A data link antenna hangs under the belly of an observation aircraft and needs a housing that protects it from the airstream, dust and rain without shading its signal. Quantity: 60 a year.

The antenna is a potted block, 99.6 long, 8.6 thick and 42 deep, standing on edge along the aircraft. Its upright edges are rounded to 3 mm. All of it must lie below the skin. Its lead, 3 mm thick, leaves the middle of its top, runs straight up through the skin and turns inside the aircraft.

Datum is the belly's centre line at the middle of the antenna. The belly is flat within 0.1 mm across 22 mm, and rises forward by about 1 in 50. The lead comes through a 7 mm hole at the datum. Two M3 nut plates sit behind the skin, 63 mm ahead and 63 mm behind.

At 130 km/h a sideslip presses on the housing with about 5 N. The aircraft lands on its back, so the housing never touches the ground.

The housing must be transparent to radio, which rules out metal and carbon. PA12 is, and printing it from powder gives a deep, thin pocket with no draft and no mould.

- **Blade:** 108 mm long, 13 mm thick and about 50 mm deep, with round ends to keep drag low. The lower edge is rounded to 4 mm.
- **Pocket:** 100 x 9 mm with 3 mm corners like the antenna's, and open at the top, so the antenna slides in with 0.2 mm a side. It leaves 2 mm side walls and a 4 mm floor. Some 3.5 mm stays free above the antenna, and the lead crosses it straight.
- **Flange:** 140 x 22 mm, shaped to the belly with 0.1 mm of clearance. Its underside is level, so it is about 3 mm thick at the rear and 5 mm in front. It reaches past the blade to the two nut plates. Alone, the 0.1 mm gap keeps out neither rain nor dust, and the pocket has no drain, so the blade is screwed on over a bead of neutral-cure silicone. The bead runs round the pocket's mouth, inside the two screws, so that their holes can't leak past it. More silicone fills the hole round the lead, from below, just before the blade is pressed home; it keeps out water from inside the aircraft. Both are laid afresh whenever the blade comes off.
- **Screws:** 3.4 mm holes in 7 mm pockets. The front head is sunk; the rear one stands about 1 mm proud.

A side load of 5 N is trivial for these walls.

The model, in CadQuery:

```python
"""Belly blade. The data link antenna's fairing, with its flange.

It is drawn in the aircraft's coordinates: x runs forward, y to the left and z up. The datum on the belly lies at (1335, 0, -78.4).
"""

import math
import cadquery as cq

CLEAR = {2: 2.4, 3: 3.4, 4: 4.5, 5: 5.5, 6: 6.6}
DRAFT = 0.025
HULL = [(92, 48, -76, 44, 2.2, 2, -10), (170, 58, -92, 50, 2.5, 2, -10), (250, 67, -87, 53, 2.7, 2.1, -10),
        (380, 80, -71, 58, 3, 2.7, -10), (550, 94, -76, 68, 3.3, 3, -10), (700, 100, -80, 73, 3.6, 3, -10),
        (1050, 100, -81, 85, 3.6, 3, -10), (1120, 100, -81, 86, 3.6, 3, -10), (1300, 95, -79, 79, 3.3, 2.9, -10),
        (1450, 89, -76, 77, 2.8, 2.6, -10), (1580, 83, -74, 76, 2.5, 2.4, -10)]
BLADE_X, BLADE_CHORD, BLADE_T, BLADE_TIP, BLADE_SCREW = 1335, 108, 13, -128, 63


def sin(degrees):
    return math.sin(math.radians(degrees))


def cos(degrees):
    return math.cos(math.radians(degrees))


def steps(start, end, count):
    return [start + (end - start) * k / count for k in range(count + 1)]


def glide(rows, x):
    """The row at x, on curves that pass through the rows and never overshoot them."""
    k = min(max(sum(row[0] <= x for row in rows) - 1, 0), len(rows) - 2)
    rate = lambda i, c: (rows[i + 1][c] - rows[i][c]) / (rows[i + 1][0] - rows[i][0])
    blend = lambda p, q: 2 * p * q / (p + q) if p * q > 0 else 0
    h = rows[k + 1][0] - rows[k][0]
    t, row = (x - rows[k][0]) / h, []
    for c in range(1, len(rows[0])):
        a, b, m = rows[k][c], rows[k + 1][c], rate(k, c)
        p, q = blend(rate(k - 1, c), m) if k else m, blend(m, rate(k + 1, c)) if k < len(rows) - 2 else m
        row.append(a + t * h * m if not 0 <= t <= 1 else
                   (1 + 2 * t) * (1 - t) ** 2 * a + t * (1 - t) ** 2 * h * p + t * t * (3 - 2 * t) * b + t * t * (t - 1) * h * q)
    return row


def on_row(row, x, angle):
    """A point of a section; the angle is 0 on the left, 90 at the crown and 270 at the keel."""
    half, keel, crown, above, below, mid = row
    n, high = (above, crown - mid) if sin(angle) >= 0 else (below, mid - keel)
    r = (abs(cos(angle)) ** n + abs(sin(angle)) ** n) ** (-1 / n)
    return cq.Vector(x, (half - DRAFT * high * r * abs(sin(angle))) * r * cos(angle), mid + high * r * sin(angle))


def skin_points(rows, x, angles):
    """Points of the skin at x, each with its outward normal."""
    here, aft, fore = (glide(rows, x + d) for d in (0, -0.5, 0.5))
    return [(on_row(here, x, a), (on_row(here, x, a + 0.01) - on_row(here, x, a - 0.01)).cross(on_row(fore, x + 0.5, a) - on_row(aft, x - 0.5, a)).normalized()) for a in angles]


def half_section(rows, x, inset=0.0):
    """The lower half of a section, that far inside the skin."""
    points = [p - cq.Vector(0, n.y, n.z) * (inset / (1 - n.x ** 2)) for p, n in skin_points(rows, x, steps(-0.02, -179.98, 24))]
    half, *_, mid = glide(rows, x)
    half -= inset * math.hypot(1, glide(rows, x + 0.5)[0] - glide(rows, x - 0.5)[0])
    return [cq.Vector(x, half, mid), *points[1:-1], cq.Vector(x, -half, mid)]


def lower_body(rows, x0, x1, inset=0.0, step=20):
    """The hull below its seam."""
    wires = []
    for x in steps(x0, x1, max(round(abs(x1 - x0) / step), 3)):
        points = half_section(rows, x, inset)
        wires.append(cq.Wire.assembleEdges([
            cq.Edge.makeSpline(points, parameters=list(range(len(points)))),
            cq.Edge.makeLine(points[-1], points[0]),
        ]))
    return cq.Solid.makeLoft(wires)


keel = glide(HULL, BLADE_X)[1]

blade = (
    cq.Workplane("XY", origin=(BLADE_X, 0, BLADE_TIP))
    .slot2D(BLADE_CHORD, BLADE_T)
    .extrude(keel - BLADE_TIP + 3)
    .faces("<Z").edges().fillet(4)
)
flange = (
    cq.Workplane("XY", origin=(BLADE_X, 0, keel - 4))
    .box(2 * (BLADE_SCREW + 7), 22, 7, centered=(True, True, False))
    .edges("|Z").fillet(8)
)
pocket = (
    cq.Workplane("XY", origin=(BLADE_X, 0, BLADE_TIP + 4))
    .box(BLADE_CHORD - 8, 9, keel + 5 - (BLADE_TIP + 4), centered=(True, True, False))
    .edges("|Z").fillet(3)
)
piece = blade.union(flange).cut(pocket)
piece = piece.cut(cq.Workplane(obj=lower_body(HULL, BLADE_X - 90, BLADE_X + 90, -0.1)))      # the gap is filled with silicone round the pocket's mouth

for d in (-BLADE_SCREW, BLADE_SCREW):
    at, normal = skin_points(HULL, BLADE_X + d, [-90])[0]
    screw = cq.Workplane(cq.Plane(origin=at, xDir=(0, 1, 0), normal=normal))
    piece = piece.cut(screw.workplane(offset=2.5).circle(7 / 2).extrude(6))
    piece = piece.cut(screw.workplane(offset=-1).circle(CLEAR[3] / 2).extrude(6))

result = piece
```
